We need the body of a wafer robot's first link. It carries the second link and encloses the belt. Positions are from the shoulder axis toward the elbow, heights from the link's underside.

- **Shoulder shaft:** 24 mm flange, top at 22, four M3 threads on a 9 mm radius.
- **Elbow, at 135.5:** bearing 16 × 5 between 19.1 and 24.1, wave washer 0.9 above it, 8 mm shaft.
- **Closing plate:** 0 to 7, end radii 21.3 and 10.8. Bosses reach 19.7, with M3 threads at (56, 7) and (112, -2.5); 3 mm dowels at (64, 7) and (120, -2.5) reach 22.7.
- **Belt's back:** radius 17 at the shoulder, 8.9 at the elbow.
- **Rear access:** M2 tension screw at 37.5, height 5.2; belt gauge pin, later an M3 plug, at 87.4, height 13.

The second link sweeps past at 27. A caught pad brings 63 N, 271 mm out. 300 a year.

A hollow shell, open below, encloses the belt and still lets it be fitted from underneath. It is milled from 6061 and anodised.

- **Outside:** end radii 22.5 and 12 mm, height 26, which leaves 1 mm under the second link. All screws on top are countersunk for that reason.
- **Inside:** radii 19.5 and 10 mm clear the belt by 2.5 and 1.1 mm.
- **Plate's seat:** a ledge at 7 mm. The ceiling is at 20, so the bosses stay 0.3 clear and the plate bears on its rim alone.
- **Shoulder:** a 2 mm deep recess centres the shaft's flange, under 4 mm of metal. A caught pad brings 63 × 271 = 17,100 N·mm. The far pair of screws, 18.4 mm from the flange's edge, takes 465 N each.
- **Elbow:** a 1 mm lip with a 10 mm hole holds the washer down and clears the shaft.
- **Dowels:** a round hole next to the elbow, and a slot that takes up spacing errors. They are cut in one set-up with the recess and the bearing's seat.

The model, in build123d:

```python
"""Arm housing."""

import math
from build123d import *

UP = (0, 0, 1)
DOWN = (0, 0, -1)
BACK = (0, 1, 0)
CLEAR = {2.5: 2.9, 3: 3.4, 4: 4.5, 5: 5.5}
DOWEL_D = 3
DOWEL_SLOT = (4, 3.03)  # the second dowel of a pair slips into this slot
EDGE = 0.4  # broken edges
LINK = 135.5
FOOT_Z = 13
FOOT_T = 8
COLUMN_Z, COLUMN_H = FOOT_Z + FOOT_T, 66
LIFT_Z, LIFT_T = COLUMN_Z + COLUMN_H + 1, 8
FLOOR_Z = LIFT_Z + LIFT_T
DECK_T = 5
WALL_H = 92
WALL_Z = FLOOR_Z + DECK_T
ROOF_Z = WALL_Z + WALL_H
HEAD_TOP = ROOF_Z + DECK_T
POST_FLANGE_H = 10
BOLT_ANGLES = (45, 135, 225, 315)
PULLEY_FACE = 7
POST_H = POST_FLANGE_H + PULLEY_FACE
SHAFT_FLANGE, SHAFT_FLANGE_T, SHAFT_SCREW_R = 24, 5, 9
ARM_Z, ARM_H, ARM_R, ARM_EDGE = HEAD_TOP + 0.5, 26, (22.5, 12), 1.5
ARM_PLATE_R = (21.5, 11)
ARM_PLATE_T = 7
ARM_POCKET_R, ARM_POCKET_H = (19.5, 10), 20
ARM_BOSSES, ARM_BOSS = [(60, 7), (116, -2.5)], (8, 7)  # each has a screw and a dowel, so far apart
ARM_DOWEL_HOLE = 3.3
ELBOW_BEARING = (8, 16, 5)
ELBOW_LIP = (10, 1)  # the housing's hole and thickness over the washer
SLIDE_X = 36
TENSION_Z = 5.2
TENSION_HOLE = 2.5
GAUGE_X = 50  # from the tension screw, along the rear face: here a gauge pin reaches the middle of a span
BELT_Z = HEAD_TOP + POST_FLANGE_H + PULLEY_FACE / 2 - ARM_Z


def at(point, way=UP, across=None):
    """The place at point whose Z points along way."""
    return Plane(origin=point, x_dir=across, z_dir=way).location


def polar(radius, angle):
    return radius * math.cos(math.radians(angle)), radius * math.sin(math.radians(angle))


def level(points, z):
    return [(x, y, z) for x, y in points]


def turned(*steps):
    """Half section of a turned shape, from (diameter, height) corners."""
    return Face(Wire.make_polygon([(d / 2, 0, z) for d, z in steps]))


def sink(points, way, *steps):
    """Cuts a round hole of (diameter, depth) corners at each point, going in along way."""
    floor = [(0, steps[-1][1])] if steps[-1][0] else []
    cutter = Solid.revolve(turned((0, 0), *steps, *floor), 360, Axis.Z)
    add([cutter.moved(at(point, way)) for point in points], mode=Mode.SUBTRACT)


def bore(points, way, d, depth):
    sink(points, way, (d, 0), (d, depth))


def socket(points, way, d, depth):
    """A bore with a lead-in, for a bearing, a bush or a spigot."""
    sink(points, way, (d + 2 * EDGE, 0), (d, EDGE), (d, depth))


def drill(points, way, d, depth):
    sink(points, way, (d, 0), (d, depth), (0, depth + 0.3 * d))


def countersink(points, way, m, depth):
    sink(points, way, (2.24 * m, 0), (CLEAR[m], (2.24 * m - CLEAR[m]) / 2), (CLEAR[m], depth))


def about(size):
    return -size / 2, size / 2


def dowel_seats(points, way, depth):
    """For a pair of dowels: a reamed hole, and a slot that points at it and takes up the error in their distance."""
    hole, slot = map(Vector, points)
    drill([hole], way, DOWEL_D, depth)
    with BuildSketch(Plane(slot, hole - slot, way)) as seat:
        SlotOverall(*DOWEL_SLOT)
    extrude(seat.sketch, amount=depth, mode=Mode.SUBTRACT)


def link_outline(radii, z=0):
    """Two circles a link apart and their tangents."""
    slant = math.degrees(math.acos((radii[0] - radii[1]) / LINK))
    (ax, ay), (bx, by) = polar(radii[0], slant), polar(radii[1], slant)
    with BuildSketch(Plane.XY.offset(z)) as outline:
        with BuildLine():
            ThreePointArc((ax, ay), (-radii[0], 0), (ax, -ay))
            Line((ax, -ay), (LINK + bx, -by))
            ThreePointArc((LINK + bx, -by), (LINK + radii[1], 0), (LINK + bx, by))
            Line((LINK + bx, by), (ax, ay))
        make_face()
    return outline.sketch


SHAFT_SCREWS = [polar(SHAFT_SCREW_R, angle) for angle in BOLT_ANGLES]
ARM_SCREWS, ARM_DOWELS = [[(x + end, y) for x, y in ARM_BOSSES] for end in about(ARM_BOSS[0])]
ARM_TAPER = math.degrees(math.asin((ARM_R[0] - ARM_R[1]) / LINK))
ARM_REAR = Vector(polar(1, 90 - ARM_TAPER))  # square to the link's rear face
SLIDE = Location((SLIDE_X, 0, 0), (0, 0, -ARM_TAPER))
TENSION_PORT, GAUGE_PORT = [SLIDE * at((x, ARM_R[0] - polar(SLIDE_X, ARM_TAPER)[1], z), BACK) for x, z in ((0, TENSION_Z), (GAUGE_X, BELT_Z))]

with BuildPart() as housing:
    extrude(link_outline(ARM_R), amount=ARM_H)
    fillet(housing.edges().group_by(Axis.Z)[-1], ARM_EDGE)
    extrude(link_outline(ARM_PLATE_R), amount=ARM_PLATE_T, mode=Mode.SUBTRACT)
    extrude(link_outline(ARM_POCKET_R), amount=ARM_POCKET_H, mode=Mode.SUBTRACT)
    bore([(0, 0, 0)], UP, SHAFT_FLANGE, POST_H + SHAFT_FLANGE_T)
    socket([(LINK, 0, ARM_POCKET_H)], UP, ELBOW_BEARING[1], ARM_H - ELBOW_LIP[1] - ARM_POCKET_H)
    bore([(LINK, 0, ARM_H)], DOWN, *ELBOW_LIP)
    dowel_seats(level(ARM_DOWELS[::-1], ARM_POCKET_H), UP, ARM_DOWEL_HOLE)  # the round hole lies next to the elbow
    countersink(level(ARM_SCREWS, ARM_H), DOWN, 3, ARM_H - ARM_POCKET_H)
    countersink(level(SHAFT_SCREWS, ARM_H), DOWN, 3, ARM_H - ARM_POCKET_H)
    for place, d in ((TENSION_PORT, TENSION_HOLE), (GAUGE_PORT, 3)):
        bore([place.position], -ARM_REAR, d, ARM_R[0] - ARM_POCKET_R[0])

result = housing.part
```
